A drone's hydrogen cylinder lies along the aircraft on four supports, two under each strap. Please design the support; one shape must serve left and right. We use 240 a year.

Datum: on the deck's top face, straight below the cylinder's axis, in the middle of the strap. The cylinder is 173 mm across, with its axis 88 mm up. A rubber pad, 22 x 24 x 2 mm with its long side along the cylinder, goes between it and the support, and should be squeezed by 0.3 mm.

The deck is 1.5 mm aluminium. It has two 4 mm holes at x = 47, 7 mm either side of the strap's middle, and a slot from x = 58.5 to 65.5 that is 30 mm long. The support is bonded to the deck. The 25 mm webbing strap comes down outside the support, through the slot and across under the deck. It mustn't chafe on metal.

Cylinder and regulator weigh 3.2 kg; a hard landing multiplies that by 10.6.

Landing gives 3.2 x 9.81 x 10.6 = 333 N, or 83 N a support. A seat sloped at 34° faces the cylinder's axis, so the pair also centres it; each pad then carries 83 / cos 34° = 100 N. Squeezed by 0.3 mm, the flat pad touches the round cylinder over 14 mm of its width, so that is 100 / (14 x 24) = 0.3 MPa, still little.

Such loads suit printed PA12, which won't mark the cylinder or cut the webbing. The block is 26 mm long and hollow, with walls of about 3 mm, and the hollow is open at both ends so loose powder falls out.

- The seat's middle is at x = 49, 15 mm above the deck, which gives the pad its 0.3 mm squeeze.
- Two 3.8 mm pegs, 1.3 mm long, locate it in the deck and stay within the sheet. They don't hold it down: the strap pulls up on the lip, so the block's foot, 19 x 26 mm, must be bonded to the deck before the cylinder goes in.
- The outer edge carries a lip that reaches 3.5 mm down through the slot, 2 mm past the deck's underside. Its end is rounded, so the strap turns on nylon and not on the aluminium's edge.

Turned half round, the same piece fits the other side.

CAD program (FreeCAD, mm):

```python
"""Chock. Its round lip reaches through the deck's slot, and keeps the strap off the metal's edge."""

import FreeCAD as App
import Part
from FreeCAD import Vector

GLUE = 0.1  # play in a bonded seat
FRAME_Z = 319  # height above the ground of the underside of the frame's lower plate
FRAME_T, FRAME_GAP = 1.5, 32  # thickness of the lower plate and of the deck, and the gap between them
FRAME_TOP = FRAME_Z + FRAME_T
DECK_Z = FRAME_TOP + FRAME_GAP
DECK_TOP = DECK_Z + FRAME_T
TANK_D = 173
TANK_Z = 442
CHOCK_L = 26
CHOCK_PEGS = [(47, -7), (47, 7)]
PEG_D = 4
VEE_ANGLE = 34
PAD_W = 22
PAD_T = 2
PAD_SQUEEZE = 0.3
STRAP_X = 62
STRAP_LIP = 3.5
VEE = App.Placement(Vector(0, 0, TANK_Z - DECK_TOP), App.Rotation(Vector(0, 1, 0), -VEE_ANGLE)) * App.Placement(
    Vector(0, 0, PAD_SQUEEZE - TANK_D / 2 - PAD_T), App.Rotation()
)


def at(place, *point):
    """A point of a placed frame."""
    return place.multVec(Vector(*point))


def prism(*points):
    """A profile of (x, z) points, extruded over the chock's length."""
    corners = [Vector(x, -CHOCK_L / 2, z) for x, z in points]
    return Part.Face(Part.makePolygon(corners + corners[:1])).extrude(Vector(0, CHOCK_L, 0))


low, high = (at(VEE, s * (PAD_W / 2 + 1), 0, 0) for s in (-1, 1))
chock = prism((low.x, 0), (STRAP_X - STRAP_LIP, 0), (STRAP_X - STRAP_LIP, -STRAP_LIP), (STRAP_X, -STRAP_LIP), (STRAP_X, 2), (high.x, high.z), (low.x, low.z))
lip = [e for e in chock.Edges if abs(e.CenterOfMass.z + STRAP_LIP) < 0.01 and abs(e.Length - CHOCK_L) < 0.01]
chock = chock.makeFillet(STRAP_LIP / 2 - 0.1, lip)
chock = chock.cut(prism((low.x + 3, 3), (STRAP_X - 3.5, 3), (high.x - 3, high.z - 5.5), (low.x + 3, low.z - 1.5)))
pegs = [Part.makeCylinder(PEG_D / 2 - GLUE, FRAME_T - 0.2, Vector(x, y, -(FRAME_T - 0.2))) for x, y in CHOCK_PEGS]
chock = chock.multiFuse(pegs).removeSplitter()

result = chock
Part.show(result)
```
